Design the arm that carries a motor 74 mm from its hinge on a folding quadcopter; x runs from the hinge axis to the motor and z up from the arm's underside, in mm. At the hinge it turns on 4.1 mm pins from above and below, between faces at z −0.1 and 5.5, the upper one 6.5 across with the shell's rim beyond it at z 5.9; at the far end sits a motor with its face at z 3.7, a base 11.8 across with three M1.6 threads on a 9 mm circle, and a spinning bell 17.4 across. Three 0.7 mm wires run between the two ends, and a 1.2 mm cover closes the underside from x 23 outward with screws at (25.6, 0) and (77.8, ±6.6). At the first screw the cover is 2.6 mm thick, and from there its 2.2 mm spring tongue reaches back through the channel to x 3.4; it holds the arm open or folded, and as the arm turns its ridge near the tip is pushed to 1.1 mm above where it would lie unbent. The motor lifts with up to 0.71 N, twists with 6 mN m and blows air down over the arm, which will also hit walls; 200,000 a year.

Lift bends the arm by only 0.71 N × 74 mm = 53 N mm at the hinge, so knocks and stiffness matter more than strength in flight. ABS is tough enough, and an open channel section moulds without slides.

The beam is 10.5 mm wide and, with its cover, 7 mm high (5.8 mm without), with walls of about 1.5 mm, and the wires lie in its channel. At the root it steps down to 5.4 mm to fit the hinge, with a thicker 1.8 mm roof. The ring's bore is 4.3 mm, giving 0.1 mm all round the pins.

The motor sits in a cup that leaves the bell 0.35 mm on each side and shields its lower edge from knocks. Three ribs centre the motor's base and stiffen the floor, which is 1.1 mm thick. Four 2.2 mm holes let the propeller's air pass through the motor. Twelve small holes pierce the roof along the beam.

The part in build123d (millimetres):

```python
"""Arm A."""

import functools
import math
from build123d import *

THIN = 1.0
DRAFT = 1.0
RIB_DRAFT = 0.6
SHUT_OFF = 3.0
LEAD_IN = 0.3
SMALL_PILOT = 1.1
SMALL_BOSS = 3.0
ARM_L, ARM_W, ARM_H, ROOT_H, COVER_T = 74, 10.5, 7, 5.4, 1.2
STEP_X = (19.6, 11.6)  # the slanted step, at the inner and at the outer edge
VENT_D, VENT_PITCH, VENT_COLUMNS, VENT_ROWS, VENT_X = 1.8, 3.7, 6, 2, 50.6
PIPS, PIP_D, PIP_H = [(6.9, -1.6), (4.8, 3.0)], 1.6, 0.4  # on the root; they pass under the shell's rim
HINGE_BORE = 4.3
ARM_WALL = 1.5
ROOT_ROOF = 1.8
CUP_D, CUP_H, CUP_FLOOR, MOTOR_Z, EAR_AT, EAR_D, EAR_H, EAR_HOLE = 20.2, 8.2, 2.6, 3.7, 10.7, 3.1, 5.6, 1.1
TONGUE_ROOT = 23
TONGUE_SEAT = 2.6
COVER_SCREWS = [(TONGUE_ROOT + 2.6, 0), *[(ARM_L + 7.6 * math.cos(math.radians(a)), 7.6 * math.sin(math.radians(a))) for a in (60, -60)]]
CHANNEL = [(-2.8, -4.15), (7, -4.15), (14, -3.8), (ARM_L, -3.8), (ARM_L, 3.8), (36, 3.8), (29, 3.1), (3.1, 3.1), (3.1, -2), (2, -3.05), (-2.8, -3.05)]
WIRE_GAP = [(-1.2, -3.6), (-1.2, -6.5), (-8, -6.5), (-8, -1.8), (-3.5, -1.8), (-1.9, -3.6)]  # where the wires leave the root
WIRE_SLOT = (ARM_L - 7.3, 3.4, 3.6)  # x, length and width of the wires' way through the motor seat
AIR_HOLES, AIR_HOLE_D, AIR_HOLE_AT = (-90, -30, 30, 90), 2.2, 7.6  # the propeller's wash passes through the motor, its seat and the cover
BASE_D = 11.8
MOTOR_PCD = 9
MOTOR_SCREWS = 3
MOTOR_SCREW = 1.6
BEARING_D = 5
CUT = Mode.SUBTRACT


def tan(angle):
    return math.tan(math.radians(angle))


def polar(radius, angle, about=(0, 0)):
    return about[0] + radius * math.cos(math.radians(angle)), about[1] + radius * math.sin(math.radians(angle))


def pair(point):
    """A place on the right side and its twin on the left."""
    return [(point[0], point[1]), (point[0], -point[1])]


def oblong(x, y, length, width, radius=0):
    return [(x + i * length / 2, y + j * width / 2, radius) for i, j in ((-1, -1), (1, -1), (1, 1), (-1, 1))]


def contour(corners, z=0, inset=0):
    """The lines and arcs round corners (x, y, radius) at height z, drawn in by inset."""
    points = [Vector(c[0], c[1], z) for c in corners]
    hand = math.copysign(1, sum(a.cross(b).Z for a, b in zip(points, points[1:] + points[:1])))
    turns = []
    for k, p in enumerate(points):
        a, b = (p - points[k - 1]).normalized(), (points[(k + 1) % len(points)] - p).normalized()
        bend = math.atan2(a.cross(b).Z, a.dot(b))
        if abs(bend) < 1e-6:
            continue
        p += Vector(-a.Y - b.Y, a.X + b.X) * (hand * inset / (1 + a.dot(b)))
        radius = corners[k][2] if len(corners[k]) > 2 else 0
        radius = radius and max(radius - math.copysign(1, bend) * hand * inset, 0.3)
        run = radius * abs(math.tan(bend / 2))
        turns.append((p - a * run, p + (b - a).normalized() * radius * (1 / math.cos(bend / 2) - 1), p + b * run, radius))
    edges = []
    for (start, middle, end, radius), after in zip(turns, turns[1:] + turns[:1]):
        edges += [Edge.make_three_point_arc(start, middle, end)] if radius else []
        edges.append(Edge.make_line(end, after[0]))
    return edges


def plan(corners, z=0, inset=0):
    return Face(Wire(contour(corners, z, inset)))


def ruled(*levels):
    """A straight loft through contours, edge to edge; its flat and conical faces stay true planes and cones."""
    faces = [Face(Wire(levels[0])), Face(Wire(levels[-1]))]
    for a, b in (edges for low, high in zip(levels, levels[1:]) for edges in zip(low, high)):
        if a.geom_type == GeomType.LINE and (a % 0).cross(b % 0).length < 1e-7:
            faces.append(Face(Wire.make_polygon([a @ 0, a @ 1, b @ 1, b @ 0])))
        elif a.geom_type == GeomType.CIRCLE and (a.arc_center - b.arc_center).cross(a.normal()).length < 1e-7 and (a % 0 - b % 0).length < 1e-7:
            faces.append(Face.revolve(Edge.make_line(a @ 0, b @ 0), math.degrees(a.length / a.radius), Axis(a.arc_center, (a % 0).cross(a % 0.5))))
        else:
            faces.append(Face.make_surface_from_curves(a, b))
    return Solid(Shell(faces))


def block(corners, z0, z1, draft=0, inset=0):
    """An outline raised from z0 to z1; it narrows by the draft on the way."""
    return ruled(contour(corners, z0, inset), contour(corners, z1, inset + abs(z1 - z0) * tan(draft)))


def rib(x, y, length, width, tip, root):
    """A rib with these sizes at its tip, thicker toward its root."""
    return block(oblong(x, y, length, width), tip, root, -RIB_DRAFT)


def peg(d, z0, z1, draft=0):
    """A round peg, d across at z0; it narrows by the draft toward z1."""
    place, height = Plane((0, 0, z0), (1, 0, 0), (0, 0, math.copysign(1, z1 - z0))), abs(z1 - z0)
    return Solid.make_cone(d / 2, d / 2 - height * tan(draft), height, place) if draft else Solid.make_cylinder(d / 2, height, place)


def across(profile, y0, y1):
    """A side profile (x, z, radius) drawn out from y0 to y1."""
    return Solid.extrude(Plane.XZ.offset(-y0) * plan(profile), (0, y1 - y0, 0))


def root_step(drop, lean):
    """What is taken off the root so that it enters the body: all above it, ahead of the slanted step."""
    slant = (STEP_X[0] - STEP_X[1]) / ARM_W
    middle = sum(STEP_X) / 2 + 0.9 * drop
    return block([(-12, -9), (middle + 9 * slant, -9), (middle - 9 * slant, 9), (-12, 9)], ROOT_H - drop, ARM_H + 1, -lean)


@functools.cache
def arm_room(grow=0):
    """The wire channel and the hollow under the motor seat; the root keeps a thicker roof."""
    with BuildPart() as room:
        add(block(CHANNEL, 0, ARM_H - ARM_WALL + grow, DRAFT, -grow))
        add(root_step(ROOT_ROOF - grow, 50), mode=CUT)
        with Locations((ARM_L, 0)):
            add(peg(CUP_D - 2 * grow, CUP_FLOOR + grow, ARM_H, -DRAFT), mode=CUT)
            add(peg(CUP_D - 2 * (THIN - grow), 0, CUP_FLOOR + grow, DRAFT))
    return room.part


def cover_rebate():
    return across([(TONGUE_ROOT - 0.3, -1), (ARM_L + 20, -1), (ARM_L + 20, COVER_T), (TONGUE_ROOT - 0.15, COVER_T)], -20, 20)


def wire_gap():
    return block(WIRE_GAP, ROOT_H - ROOT_ROOF, -1, -SHUT_OFF)


def air_holes(z0, z1):
    return [Pos(*polar(AIR_HOLE_AT, angle, (ARM_L, 0))) * peg(AIR_HOLE_D, z0, z1) for angle in AIR_HOLES]


@functools.cache
def make_arm_a():
    """Front right and rear left."""
    with BuildPart() as room:
        add(arm_room())
        add(block(oblong(COVER_SCREWS[0][0] - 0.3, 0, SMALL_BOSS + 0.8, SMALL_BOSS + 0.2, 1), TONGUE_SEAT, ARM_H, -DRAFT), mode=CUT)  # the tongue bends from here
        with Locations(*COVER_SCREWS[1:]):
            add(peg(SMALL_BOSS, COVER_T, ARM_H, -DRAFT), mode=CUT)
    with BuildPart() as arm:
        with BuildSketch(), Locations((ARM_L / 2, 0)):
            SlotCenterToCenter(ARM_L, ARM_W)
        extrude(amount=ARM_H, taper=DRAFT)
        fillet(arm.faces().sort_by(Axis.Z)[-1].edges(), 0.5)
        add(root_step(0, 25), mode=CUT)
        with Locations((ARM_L, 0)):
            add(peg(CUP_D, 0, CUP_H, RIB_DRAFT))
            with Locations(*pair((0, EAR_AT))):
                add(peg(EAR_D, 0, EAR_H, SHUT_OFF))
                add(peg(EAR_HOLE, EAR_H - 3, CUP_H), mode=CUT)
            add(peg(CUP_D - 2 * THIN - 0.1, MOTOR_Z, CUP_H, -RIB_DRAFT), mode=CUT)
            with PolarLocations(0, MOTOR_SCREWS):  # they centre the motor's base and stiffen the floor beside its screws
                add(rib(BASE_D / 2 + 0.1 + 1.7, 0, 3.4, THIN, MOTOR_Z + 1.2, MOTOR_Z))
        with Locations(*PIPS):
            add(peg(PIP_D, ROOT_H, ROOT_H + PIP_H, 40))
        with Locations(*COVER_SCREWS[1:]):
            add(peg(SMALL_BOSS, MOTOR_Z, MOTOR_Z + 1.2, DRAFT))
        add([room.part, cover_rebate(), wire_gap()], mode=CUT)
        for z, way in ((0, 1), (ROOT_H, -1)):  # the bore follows the draft of the two pins
            add([peg(HINGE_BORE, z, ROOT_H / 2, RIB_DRAFT), peg(HINGE_BORE + 2 * LEAD_IN, z, z + way * (LEAD_IN + 0.1), 45)], mode=CUT)
        with Locations((VENT_X, 0)), GridLocations(VENT_PITCH, VENT_PITCH, VENT_COLUMNS, VENT_ROWS):
            add(peg(VENT_D, ARM_H - 2, ARM_H), mode=CUT)
        with Locations(*COVER_SCREWS):
            add(peg(SMALL_PILOT, 0, ARM_H - THIN - 0.1), mode=CUT)
        with Locations((ARM_L, 0)):  # the motor's face: three M1.6 screws and room for its clip
            add(peg(BEARING_D - 0.6, 0, MOTOR_Z), mode=CUT)
            with PolarLocations(MOTOR_PCD / 2, MOTOR_SCREWS):
                add(peg(MOTOR_SCREW + 0.2, 0, MOTOR_Z), mode=CUT)
        add(air_holes(0, MOTOR_Z), mode=CUT)
        add(block(oblong(WIRE_SLOT[0], 0, *WIRE_SLOT[1:], 0.6), 0, MOTOR_Z + 0.1), mode=CUT)
    return arm.part


result = make_arm_a()
```
